- Job: closes one side of a pylon that joins a drone's two wings and carries its pod. The pylon is a symmetric aerofoil standing nose up.
- Datum: y from the pylon's middle, z upward; leading edge at z 494.
- Section outside: chord 165, thickness 22. At each end the fittings need chord 141, reached over the last 80 mm.
- End fittings: flanges at y ±250. Each has a plug 28 long, with 2 mm cross pins at y ±229, z 478, 438 and 376.
- Inside: ribs at y ±22 and ±155, and a strip behind the nose above z 485, all 0.65 inside the outer section, which includes a 0.15 mm bond line.
- Load: 30 N at the middle from the pod at 2 g; up to 84 N of shear along the chord when only one wing's rotors pull.
- Outdoors, full sun, light rain.
- 40 a year.

The ribs lie 0.65 inside the section; less the bond line, that leaves 0.5 for the sheet. Shear is small: 84 N over two skins of 165 x 0.5 is 0.5 MPa. Aluminium 5052-H32 forms well, resists weather and weighs about 0.11 kg per skin. At 40 a year, a blank cut by laser and pressed on a simple tool costs less than laying up laminate in a mould.

The shell covers one side of the chord only, so it goes on from the side after the frame is wired. Turned half round, it becomes the opposite skin, and one tool serves both.

For adhesive, the seam at the nose is trimmed to leave 0.15 between two skins, and the trailing edges stand about 0.21 apart. The trailing edge rises 24 over the last 80 at each end. Six slots along y, 2.1 wide and 2.8 long, take the pins. Between them, 458 apart, 55 K of sun heat brings 0.58 of growth: each end grows 0.29 at the pins and 0.32 at the flange. In round 2.1 mm holes, with 0.05 free, and with ends trimmed by only a bond line of 0.15, the skin would buckle or stretch its holes. The slots leave 0.4 each way, and each end is trimmed by 0.5. Along the chord, where the shear acts, the pins fit as closely as in round holes. Only elastic adhesive holds the skin to ribs, strip and plugs, and the slots are kept free of hard glue. At the outer ribs the adhesive must give 0.20 sideways in a line 0.15 thick. The plugs' inner ends, near y ±223, ask more: the plugs are straight and the skin tapers, so near the nose the line thins from 0.3 to about 0.14, and there it must give 0.28. Whether it lasts is still to be tested.

The model, in CadQuery:

```python
"""Pylon skin."""

import cadquery as cq


class Foil:
    def __init__(self, nose, chord, thick, edge):
        self.nose, self.chord, self.thick, self.edge = nose, chord, thick, edge


WING_X = 285
BOND = 0.15  # bond line
WING = Foil(494, 165, 22, 1.2)
WING_TIP = Foil(494, 141, 22, 1.2)
TIP_TAPER = 80
SKIN = 0.5
SKIN_END = 0.5  # room at each end for the skin to grow in the sun
PIN_HOLE, PIN_SLOT = 2.1, 2.8  # width and length of the pins' slots, in which the skin grows along y
TIP_PINS = [(478, 18), (438, 22), (376, 10)]  # height, length
TIP_PIN_IN = 21
FLANGE_T = 7
FITTING_HALF = 28
PYLON_HALF = WING_X - FITTING_HALF - FLANGE_T
PYLON_SKIN = [(-PYLON_HALF, WING_TIP), (TIP_TAPER - PYLON_HALF, WING), (PYLON_HALF - TIP_TAPER, WING), (PYLON_HALF, WING_TIP)]
PYLON_SKIN_HOLES = [(s * (PYLON_HALF - TIP_PIN_IN), z) for z, _ in TIP_PINS for s in (-1, 1)]


def foil_point(foil, u, inset=0):
    """Half thickness and height where the square root of the chord's share is u, inset square to the surface."""
    def surface(v):
        half = 5 * foil.thick * (0.2969 * v - 0.126 * v**2 - 0.3516 * v**4 + 0.2843 * v**6 - 0.1036 * v**8)
        return cq.Vector(half + foil.edge / 2 * v**4, foil.nose - foil.chord * v**2)

    way = (surface(u + 1e-6) - surface(u - 1e-6)).normalized()
    return surface(u) + cq.Vector(way.y, -way.x) * inset


def foil_u(foil, inset, reached, low=0.0):
    """The first u at which the surface has reached a place."""
    high = 1.0
    for _ in range(40):
        u = (low + high) / 2
        low, high = (low, u) if reached(foil_point(foil, u, inset)) else (u, high)
    return high


def foil_side(foil, inset=0, bottom=None):
    """One side as a curve, from the nose down to a height, or to where it meets the chord."""
    last = foil_u(foil, inset, lambda p: p.x <= 0, 0.5) if bottom is None else foil_u(foil, inset, lambda p: p.y <= bottom)
    step = last / 12
    ways = [(foil_point(foil, u + 1e-4, inset) - foil_point(foil, u - 1e-4, inset)) * (step / 2e-4) for u in (0, last)]
    points = [foil_point(foil, k * step, inset) for k in range(13)]
    return cq.Edge.makeSpline(points, tangents=ways, parameters=list(range(13)), scale=False)


def skin_section(foil):
    """Its trailing edge is trimmed square to the chord."""
    inside = foil_side(foil, SKIN)
    outside = foil_side(foil, bottom=inside.endPoint().y)
    return cq.Wire.assembleEdges([
        outside,
        cq.Edge.makeLine(outside.endPoint(), inside.endPoint()),
        inside,
        cq.Edge.makeLine(inside.startPoint(), outside.startPoint()),
    ])


sections = [skin_section(foil).moved(cq.Location(cq.Plane.named("XZ", (0, y, 0)))) for y, foil in PYLON_SKIN]

room = cq.Workplane("XY", origin=(BOND / 2, 0, 0)).box(
    WING.thick - BOND / 2, 2 * (PYLON_HALF - SKIN_END), 2 * WING.nose, centered=(False, True, False)
)

slots = (
    cq.Workplane("YZ", origin=(1, 0, 0))
    .pushPoints(PYLON_SKIN_HOLES)
    .slot2D(PIN_SLOT, PIN_HOLE)
    .extrude(WING.thick)
)

result = cq.Workplane(obj=cq.Solid.makeLoft(sections, True)).intersect(room).cut(slots)
```
